A gear puller needs the piece that pushes on the shaft with 10 kN while a mechanic turns it with a 12 mm spanner or socket at 13 N m. It runs through a yoke 14 mm high with an M10 × 1.5 right-hand thread, which must be able to travel at least 60 mm along it, and the end away from the spanner has to pass through that thread at assembly. That end carries a bought, hardened 4.5 mm ball, which must not fall out and must bear in a 60° shaft centre with a 4.25 mm mouth before anything else touches the shaft; 20,000 a year are wanted, for use in oil and dirt.

The ball decides the material. It presses on its seat with 10 kN / 16.2 mm² = 620 MPa, so I use 42CrMo4 and harden it, leaving only the rim soft for staking.

The seat is a 4.54 mm sphere with the ball's centre 0.7 mm below the rim. Staking closes the mouth to about 4.3 mm, which traps the ball with 1.55 mm standing out. It meets the 60° centre on a 3.9 mm circle, and the shaft's face then clears the rim by 0.1 mm, as long as the ball doesn't bed into a soft shaft.

The nose is 7 mm across and 6 mm long, thinner than the thread's root, so it passes through the yoke. At 260 MPa it is the most compressed section. The thread is 84 mm long, which gives the yoke about 69 mm of travel.

Cold heading forms the 9 mm high hexagon from wire, with a hollow blend under it, and the thread is rolled on an 8.95 mm blank. Turning from bar would cut away nearly half the steel.

The part in FreeCAD (millimetres):

```python
"""Forcing screw."""

import FreeCAD as App
import Part
from FreeCAD import Vector
from math import atan2, cos, hypot, radians, sin, tan

THREAD_D = 10
BLANK_D = 8.95  # under the rolled thread, within the pitch diameter of ISO 965 6g
HEX_AF, HEX_H, HEX_CHAMFER = 12, 9, 1  # takes a 12 mm spanner or socket (ISO 691)
BLEND_H, NECK_L, SHANK_L = 2.5, 2.5, 90
NOSE_D, NOSE_L = 7, 6
BALL_D = 4.5  # seats in shaft centres to DIN 332 A2
SOCKET_D = BALL_D + 0.04  # a round seat, which takes the thrust on its whole floor
BALL_SUNK = 0.7  # the ball's centre under the rim, which is staked over it
RIM_D, RIM_H = 5, 0.7  # the cone that the staking punch leaves
THREAD_FROM = HEX_H + BLEND_H + NECK_L
SCREW_L = THREAD_FROM + SHANK_L
THREAD_TO = SCREW_L - NOSE_L
HEX_CORNER_R = HEX_AF / 2 / cos(radians(30))
LEAD_IN = (THREAD_D - NOSE_D) / 2 * tan(radians(30))
BALL_Z = SCREW_L - BALL_SUNK
SOCKET_Z = BALL_Z + (SOCKET_D - BALL_D) / 2
OPEN_L = SCREW_L - 0.3  # the screw before it is staked
staked = True

top = SCREW_L if staked else OPEN_L
shoulder = Vector(HEX_AF / 2, 0, HEX_H)
neck = Vector(BLANK_D / 2, 0, HEX_H + BLEND_H)

# the blend leaves the neck tangentially and ends at the shoulder
blend_w = shoulder.x - neck.x
blend_r = hypot(blend_w, BLEND_H) ** 2 / (2 * blend_w)
half_angle = atan2(blend_w, BLEND_H)
blend_mid = neck + Vector(
    blend_r * (1 - cos(half_angle)), 0, -blend_r * sin(half_angle)
)

upper = Part.makePolygon([
    Vector(0, 0, 0),
    Vector(0, 0, top),
    Vector(NOSE_D / 2, 0, top),
    Vector(NOSE_D / 2, 0, THREAD_TO),
    Vector(THREAD_D / 2, 0, THREAD_TO - LEAD_IN),
    Vector(THREAD_D / 2, 0, THREAD_FROM),
    Vector(BLANK_D / 2, 0, THREAD_FROM),
    neck,
])
blend = Part.Arc(neck, blend_mid, shoulder).toShape()
lower = Part.makePolygon([
    shoulder,
    Vector(HEX_CORNER_R, 0, HEX_H),
    Vector(HEX_CORNER_R, 0, HEX_CHAMFER / 2),
    Vector(HEX_CORNER_R - HEX_CHAMFER, 0, 0),
    Vector(0, 0, 0),
])
profile = Part.Face(Part.Wire(upper.Edges + [blend] + lower.Edges))
screw = profile.revolve(Vector(0, 0, 0), Vector(0, 0, 1), 360)

# the drive
corners = [
    Vector(HEX_CORNER_R * cos(radians(a)), HEX_CORNER_R * sin(radians(a)), 0)
    for a in range(0, 360, 60)
]
hexagon = Part.Face(Part.makePolygon(corners + corners[:1]))
screw = screw.common(hexagon.extrude(Vector(0, 0, top)))

if staked:
    rim = Part.Face(Part.makePolygon([
        Vector(RIM_D / 2, 0, top),
        Vector(NOSE_D / 2, 0, top - RIM_H),
        Vector(NOSE_D / 2, 0, top),
        Vector(RIM_D / 2, 0, top),
    ])).revolve(Vector(0, 0, 0), Vector(0, 0, 1), 360)
    screw = screw.cut(rim)

socket = Vector(0, 0, SOCKET_Z)
screw = screw.cut(Part.makeSphere(SOCKET_D / 2, socket))
if not staked:
    screw = screw.cut(Part.makeCylinder(SOCKET_D / 2, BALL_D, socket))

result = screw.removeSplitter()
Part.show(result)
```
